The control panel of a centrifuge is wiped with 70% ethanol and gets wet gloves on it. Its face needs a cover that keeps liquid out of the keys and display.

Datum: the middle of the panel's flat face, which is about 160 x 62 mm with rounded corners.

- Six key holes, 14 mm across, at x ±51 and y −16, 0 and 16. Key tops 6.8 mm across end 0.1 mm below the face. They must still work: 2.6 N over 0.3 mm.
- A display is read through an opening of 65 x 17 mm in the middle.
- No screws or frame on the face.
- 3,000 a year.

Any hole in the cover would be a way in for liquid, so the film is unbroken and the keys are pressed through it. That asks for a thin, clear film that ethanol does not harm: polyester, 0.18 mm thick. It only has to flex about 0.4 mm in the gap between a 6.8 mm key top and its 14 mm hole. Being clear, it also covers the display without a separate window.

The outline is 158 x 60 mm with 4 mm corners. That leaves about 1 mm of flat face all round, so the edge does not run onto the panel's rounding and lift.

Adhesive on the back holds it and is left out over the keys, where it would stick to them. With a plain outline and no openings, one stroke of a steel-rule die cuts it.

The part in OpenSCAD (millimetres):

```openscad
// Overlay. Unbroken film: the keys are pressed through it.

$fn = 96;

overlay_t = 0.18;
overlay_size = [158, 60];
overlay_corner = 4;

module rounded_rectangle(size, corner) {
    offset(r = corner)
        square([size[0] - 2 * corner, size[1] - 2 * corner], center = true);
}

linear_extrude(height = overlay_t)
    rounded_rectangle(overlay_size, overlay_corner);
```
